In the tilt brake of a two-spindle rotary table, a flat spring disc, 0.8 mm thick and 176 mm across, draws a ring piston back and keeps it from turning; this part must hold the disc's outer edge evenly against the piston. Taking diameters about the tilt axis, the piston's ledge is flat from 152 to 178 mm, where a rim surrounds it, and has twelve M5 threads, 7 mm deep, on a 164 mm circle, which the disc's 5.5 mm holes match. Inside 152 mm the disc is free and always bends away from this part, the brake leaves 16 mm of height above the disc, the joint passes 450 N m (half of the 900 N m held in tilt), everything runs in gear oil, and 30 are needed a year.

The disc has to be pinched all round, not only under twelve screw heads, so this is a flat ring, laser-cut from 2 mm C45 and deburred. Its outside diameter of 176 mm matches the disc and leaves 1 mm to the piston's rim. The 152 mm bore ends where the ledge's flat begins, so the disc is held right up to its bend.

That makes the ring 12 mm wide, enough for M5 button heads of 9.5 mm. Twelve 5.5 mm holes on 164 mm match the piston's threads. The torque puts 450 / 0.082 = 5.5 kN on that circle, or 457 N at each screw.

The disc bends away from this side, so the inner edge needs no radius and the ring needs no turning.

The model, in CadQuery:

```python
"""Tilt outer backing."""

import cadquery as cq

CLEARANCE = {3: 3.4, 4: 4.5, 5: 5.5, 6: 6.6, 8: 9, 10: 11, 12: 13.5}

rim = 178  # inside diameter of the piston's rim
BACKING_WIDTH, BACKING_T = 12, 2  # the spring disc flexes between two backing rings
SPRING_SCREW, SPRING_SCREWS = 5, 12  # size and count on each ring
piston_circle = rim - 2 - BACKING_WIDTH

d = piston_circle
result = (
    cq.Workplane("XY")
    .circle((d + BACKING_WIDTH) / 2)
    .circle((d - BACKING_WIDTH) / 2)
    .polarArray(d / 2, 0, 360, SPRING_SCREWS)
    .circle(CLEARANCE[SPRING_SCREW] / 2)
    .extrude(BACKING_T)
)
```
